- Keeps the upper run of a robot's rubber track from sagging onto the battery box below it.
- Datum: the middle of the battery box, at the side plate's outer face; heights from the axles.
- Belt: 76 wide, its edge 3 from the plate. Guide lugs on its inside have their tips at 73.7 and pass at up to 2.6 m/s, either way.
- Side plate: three M3 threads at height 66, x -147, 0 and 147.
- The battery box reaches up to 60. Its door closes 75 from the plate and reaches up to 72.
- The wheels' axles stand at x -260 and 248, the second up to 11 nearer; rim radius 80.
- Load: the run's own weight, about 2 N, with mud and small stones. A belt that is pushed in must find its way back up.
- Needed: 600 a year, two per robot. Wet and gritty, no lubrication.

A light, slow-wearing slide, 600 a year, fixed from one side only: I mould it in POM, which runs on rubber without grease and hardly swells.

It's a shelf on a back wall. The wall is 1.8 mm thick and takes the three screws. The shelf is 368 long and stands out 74, so the door clears it by 1 mm. At its root it reaches up to 73.5, 0.2 under the lugs, so it carries the belt only when that sags.

Everything tapers outward for the mould's pull: the shelf from 2.45 to 0.9 mm, and 14 ribs under it from 2.35 to 0.8. The ribs stand about 25 mm apart and pass the load to the wall. The whole is 11.5 high and stays above the battery box.

At both ends the last 19 mm slope down by 8. Lugs of a belt that has been pushed in meet a ramp there, not an edge, whichever way the robot drives.

The wet rules out PA6. Soaked, it grows by about 2.5%: 3.7 mm from the middle screw to an outer one, where round 3.4 holes give 0.2 each, and 1.9 mm outward, where the door leaves 1. The guide would bow between its screws and press on the door. POM swells by only some 0.2%, and 40 degrees of warming add some 0.4%: together 0.9 mm to an outer screw and 0.4 outward. That clears the door but is still too much for round holes, so the two outer ones are slots, 6 long and 3.4 wide. They give 1.5 mm each way, which leaves 0.6 for the mould's shrinkage.

CAD program (FreeCAD, mm):

```python
"""Track guide. Under the belt's upper run. Here y = 0 lies 73.5 above the axles."""

import math
import FreeCAD as App
import Part
from FreeCAD import Vector

CLEAR = {2: 2.4, 2.5: 2.9, 3: 3.4, 4: 4.5, 5: 5.5, 8: 8.4}  # ISO 273
DRAFT = 0.6
LUG_H = 6
CORD = (0.8, 1.5)
TRACK_PITCH = 12.7
WHEEL_TEETH = 40
CORD_H = sum(CORD) / 2  # the pitch line: the teeth are spaced along the cords, which are as long round a wheel as on a run
LAND_R = round(WHEEL_TEETH * TRACK_PITCH / (2 * math.pi) - CORD_H, 1)
GUIDE_RAMP = (19, 8)
HULL_Y = 120
PLATE_T = 4
PLATE_Y = HULL_Y + PLATE_T
DOOR_Y = 199
GUIDE_L, GUIDE_H, GUIDE_WALL, GUIDE_RIBS, GUIDE_SCREW_H, GUIDE_SCREW_X = 368, (62, LAND_R - LUG_H - 0.2), 1.8, 14, 66, (-147, 0, 147)
GUIDE_DEPTH = DOOR_Y - PLATE_Y - 1
GUIDE_SLOT = 6  # the outer screws stand in slots, which take up swelling, heat and the moulding's shrinkage


def outline(z, corners):
    """A closed wire through corners (u, v) at height z."""
    points = [Vector(u, v, z) for u, v in corners]
    return Part.makePolygon(points + points[:1])


def slot(x, y, length, width, depth):
    """A slot along x, centred on (x, y), from z = 0 up."""
    r, c = width / 2, (length - width) / 2
    a, b = Vector(x - c, y - r, 0), Vector(x + c, y - r, 0)
    e, f = Vector(x + c, y + r, 0), Vector(x - c, y + r, 0)
    wire = Part.Wire([
        Part.LineSegment(a, b).toShape(),
        Part.Arc(b, Vector(x + c + r, y, 0), e).toShape(),
        Part.LineSegment(e, f).toShape(),
        Part.Arc(f, Vector(x - c - r, y, 0), a).toShape(),
    ])
    return Part.Face(wire).extrude(Vector(0, 0, depth))


def lean(height, angle=DRAFT):
    return abs(height) * math.tan(math.radians(angle))


def guide(length, height, depth, ramp, ribs, rib_tip, holes):
    """A ribbed shoe on a back wall, with a ramp at each end: the belt runs on y = 0 and the back lies on z = 0."""
    wall, d, (run, rise) = GUIDE_WALL, lean(depth), ramp
    root, knee = max(wall, 0.9 + 2 * d), length / 2 - run
    track = lambda end, under: [(x, -under - max(0, abs(x) - knee) * rise / run) for x in (-end, -knee, knee, end)]
    back = Part.Face(outline(0, track(length / 2, 0) + [(length / 2, -height), (-length / 2, -height)])).extrude(Vector(0, 0, wall))
    shoe = Part.makeLoft([outline(z, track(length / 2 - e, e) + track(length / 2 - e, root - e)[::-1]) for z, e in ((wall, 0), (depth, d))], True, True)
    rib = Part.makeLoft([outline(z, [(-t, -h), (t, -h), (t, -1.2), (-t, -1.2)]) for z, t, h in ((wall, 0.4 + d, height), (depth, 0.4, rib_tip))], True, True)
    pitch = (2 * knee - 3) / (ribs - 1)
    row = [rib.translated(Vector((i - (ribs - 1) / 2) * pitch, 0, 0)) for i in range(ribs)]
    part = back.fuse(shoe).removeSplitter().fuse(row).removeSplitter()
    for x, y in holes:
        if x == 0:  # the middle screw holds the guide in place
            part = part.cut(Part.makeCylinder(CLEAR[3] / 2, wall, Vector(x, y, 0)))
        else:
            part = part.cut(slot(x, y, GUIDE_SLOT, CLEAR[3], wall))
    return part


height = GUIDE_H[1] - GUIDE_H[0]

result = guide(GUIDE_L, height, GUIDE_DEPTH, GUIDE_RAMP, GUIDE_RIBS, height - 1, [(x, GUIDE_SCREW_H - GUIDE_H[1]) for x in GUIDE_SCREW_X])
Part.show(result)
```
